In a 24 kV gas breaker the arc heats SF6 in an epoxy expansion chamber round the fixed contact, to an estimated 7 bar, and this part closes the chamber's open foot. Measured upward from the seat of the metal contact holder, it meets the holder's spigot, 43.8 mm in diameter and 6 mm high, a 43 mm arc coil that rises from the spigot through the middle, and the chamber, whose foot stands at 12 mm with a bore of 90 mm. Nothing may reach above 33.5 mm, where the arc ring begins, and the gas volume should stay as large as possible; the joints must last for the life of a sealed tank, with hot gas and fluorides from the arc, and we need 3,000 a year.

The floor joins a narrow holder to a much wider chamber and has to hold the arc's pressure. I cast it in epoxy by pressure gelation: it then expands like the chamber it is bonded to, and offers the arc no metal. Resin and adhesive must be filled with alumina, because the arc's fluorides attack the usual silica flour.

A hub of 52 mm stands on the holder's seat. Its bore, 44 mm at the seat, leaves 0.1 mm round the spigot's foot for adhesive and at least 0.55 mm round the coil.

The gas pushes with 0.7 × π/4 × (89.8² − 44²) = 3.4 kN. The plate is 8 mm thick; as an 18 mm cantilever from the rim it sees 0.7 × 18²/2 × 6/8² = 11 MPa. Only the rim is 14 mm high, which spreads the force over the bond at 3,400/(π × 89.8 × 14) = 0.9 MPa. A plate of 14 mm throughout would take some 20 cm³ from the gas.

The rim's inner face leans outward and nothing is undercut, so a two-part mould is enough. But a straight bore and straight outsides of hub and rim would drag in the mould as the resin shrinks, so each has half a degree of draft. The mould parts at the plate's lower outer edge, so from there the rim narrows upward and the hub downward; the bore widens upward from the holder's seat, and its core is drawn out at the top. At the rim's top this widens the adhesive's gap from 0.1 to 0.22 mm, and at the spigot's top to 0.15 mm.

The model, in build123d:

```python
"""Chamber floor. Bonded onto the contact holder and into the arc chamber. z points up, and the holder's seat lies at z = 564."""

import math
from build123d import *

TUBE_BORE = 44
TUBE_FOOT = 564
CHAMBER_BORE = 90
CHAMBER_FOOT = 576
CHAMBER_END_T = 8
CHAMBER_RIM = 14
CHAMBER_NECK = 52
DRAFT = math.tan(math.radians(0.5))  # the mould parts at the plate's lower outer edge; the bore's core leaves at the top


def outline(corners):
    """A sketch through corners (a, b) or (a, b, radius)."""
    points, runs = [Vector(*c[:2]) for c in corners], []
    for k, corner in enumerate(corners):
        here = points[k]
        if len(corner) < 3 or not corner[2]:
            runs.append([here])
            continue
        back, on = (points[k - 1] - here).normalized(), (points[(k + 1) % len(points)] - here).normalized()
        half, radius = math.acos(back.dot(on)) / 2, corner[2]
        reach = radius / math.tan(half)
        runs.append([here + back * reach, here + (back + on).normalized() * (radius / math.sin(half) - radius), here + on * reach])
    with BuildSketch(mode=Mode.PRIVATE) as sketch:
        with BuildLine():
            for run, after in zip(runs, runs[1:] + runs[:1]):
                if len(run) == 3:
                    ThreePointArc(*run)
                Line(run[-1], after[0])
        make_face()
    return sketch.sketch


def spun(profile, mode=Mode.ADD):
    """Revolves corners (radius, z) about z."""
    revolve(Plane.XZ * outline(profile), Axis.Z, mode=mode)


bore, hub, rim, floor, top = TUBE_BORE / 2, CHAMBER_NECK / 2, CHAMBER_BORE / 2 - 0.1, CHAMBER_FOOT + CHAMBER_END_T, CHAMBER_FOOT + CHAMBER_RIM
with BuildPart() as part:
    spun([(bore, TUBE_FOOT), (hub - DRAFT * (CHAMBER_FOOT - TUBE_FOOT), TUBE_FOOT), (hub, CHAMBER_FOOT, 3), (rim, CHAMBER_FOOT),
          (rim - DRAFT * (top - CHAMBER_FOOT), top, 1), (rim - 4, top, 1), (rim - 5, floor, 3), (bore + DRAFT * (floor - TUBE_FOOT), floor, 1)])

result = part.part
```
